- Where: at the bottom of a suction socket, under the end of the wearer's stump.
- What for: to cushion the stump's end, and to shut the threaded holes below it against air.
- Datum: centre of the top face of an aluminium plate, z 0, up; mm.
- Plate: 50 square, corners R10. Five M6 holes go right through, one in the centre and four on a 36 square. The pad is glued on.
- Socket wall round it: about 59 across with well-rounded corners at z 0, widening upward.
- The stump's end may come down to z 13.
- Load: light contact, since the socket's walls and brim carry the wearer. It is squeezed at every step.
- Environment: bare skin, sweat, body heat.
- Quantity: 400 a year.

Skin rests on this piece and air must not pass it, so it has to be soft, closed and easy to wipe. Closed-cell foam does all three. An open foam would soak up sweat and leak through the tapped holes.

It is a flat pad, cut from sheet on a steel-rule die. It is 15 mm thick, because the stump's end comes down to 13 mm at the lowest: there the stump squeezes the pad by 2 mm. A pad of 10 mm would leave a gap of 3 mm and cushion nothing. Under suction, skin can also swell into such a gap.

At 57 mm square it overhangs the plate by 3.5 mm on every side, so the stump can't feel the metal edge. It still clears the socket's wall by about 1 mm. The corners are R16, to follow the rounded corners of the socket. There are no holes: the unbroken underside, glued to the plate, covers all five threads.

The part in OpenSCAD (millimetres):

```openscad
// End pad. Closed-cell foam: cushions the stump's end and shuts the plate's tapped holes.

$fn = 96;

PAD_W = 57;
PAD_T = 15;  // the stump's end comes down to 13, and squeezes it by 2
PAD_R = 16;

module rounded_square(width, r) {
    offset(r = r)
        square(width - 2 * r, center = true);
}

linear_extrude(height = PAD_T)
    rounded_square(PAD_W, PAD_R);
```
